- 240 a year, each carrying one suspension arm of a tracked vehicle at the end of a cross beam.
- Beam: 50 × 50 × 4 mm square tube, with a seam inside. The pin closes its open end.
- The arm's hub turns on two flanged bronze bushes of 40 mm bore and is 52.5 mm long over their flanges. The bend inside each flange has a radius of 1.8 mm. The hub starts 12 mm from the beam's end.
- A loose washer with an M12 screw keeps the arm on.
- Motion: 23 degrees in all, greased.
- Worst load: in a turn, 2.7 kN sideways, parallel to the pin, at a point 284 mm behind its axis and 425 mm below.
- Mud and water.

The side force acts 511 mm from the axis, so the root of the journal sees 2.7 × 0.511 = 1.38 kN·m. On 40 mm that is about 220 MPa. S355 bar of this size yields near 325, a factor of 1.5; S235, at about 215, would yield.

The pin is turned from one bar. Its 39.96 mm journal is 53 mm long, which leaves the arm 0.5 mm of end play under the washer. A 1.5 mm fillet relieves the root and still fits inside the bush's bend. Journal and fillet are ground together, so no step is left where the stress is highest.

The collar is 78 mm across and 12 thick. It overhangs even the beam's rounded corners by 7 mm, room for a 5 mm fillet weld all round. Behind it a 40 mm spigot, 50 long, enters the beam and clears the seam. It has 1 mm of play all round in the 42 mm bore, so a fixture holds the pin in line for welding.

The M12 hole ends about 15 mm short of the root, so it doesn't weaken it.

The model, in build123d:

```python
"""Pivot pin."""

import math
from build123d import *

COARSE = {3: 0.5, 4: 0.7, 5: 0.8, 6: 1, 8: 1.25, 10: 1.5, 12: 1.75, 16: 2}
TAP_DRILL = {4: 3.3, 6: 5, 10: 8.5, 12: 10.2, 16: 14}
JOURNAL_L = 53
COLLAR_D, COLLAR_T = 78, 12  # the pivot pin's collar closes the beam, with a 5 mm fillet weld all round
PIVOT_FILLET = 1.5  # at the root of the journal, inside the bend of the bush
BUSH_BORE = 40  # shaft diameter
PIVOT_PIN = (-50, (40, 0), (COLLAR_D, COLLAR_T), (BUSH_BORE - 0.04, COLLAR_T + JOURNAL_L))  # its spigot clears the beam's seam, and the fixture holds it in line
END_TAP, LEAD_IN = 30, 0.8
CUT = Mode.SUBTRACT


def stepped(steps, edge=LEAD_IN, bore=False):
    """Points (radius, z) of a turned outline, with a lead-in chamfer on every outside corner."""
    start, *rest = steps
    sign, points = -1 if bore else 1, []
    for k, (d, end) in enumerate(rest):
        free = [not 0 <= j < len(rest) or sign * (d - rest[j][0]) > 0 for j in (k - 1, k + 1)]
        points += [(d / 2 - sign * edge, start), (d / 2, start + edge)] if free[0] else [(d / 2, start)]
        points += [(d / 2, end - edge), (d / 2 - sign * edge, end)] if free[1] else [(d / 2, end)]
        start = end
    return points


def half_section(outside, bore=None, lead_in=LEAD_IN):
    outer = stepped(outside)
    inner = stepped(bore, lead_in, bore=True) if bore else [(0, outer[0][1]), (0, outer[-1][1])]
    with BuildSketch(Plane.XZ) as section:
        Polygon(*outer, *inner[::-1], align=None)
    return section.sketch


def drilled_depth(d, depth):
    return depth + 3 * COARSE[d]


def tapped_end(d, depth, z, way=-1):
    """A blind tapped hole on the axis, from the face at z."""
    r, deep = TAP_DRILL[d] / 2, drilled_depth(d, depth)
    outline = [(0, 0), (d / 2, 0), (d / 2, depth), (r, depth), (r, deep), (0, deep + r / math.tan(math.radians(59)))]
    with BuildSketch(Plane.XZ) as section:
        Polygon(*[(x, z + way * down) for x, down in outline], align=None)
    revolve(section.sketch, Axis.Z, mode=CUT)


with BuildPart() as pin:
    revolve(half_section(PIVOT_PIN), Axis.Z)
    fillet(pin.edges().filter_by(GeomType.CIRCLE).sort_by_distance((0, 0, COLLAR_T))[0], PIVOT_FILLET)
    tapped_end(12, END_TAP, PIVOT_PIN[-1][1])

result = pin.part
```
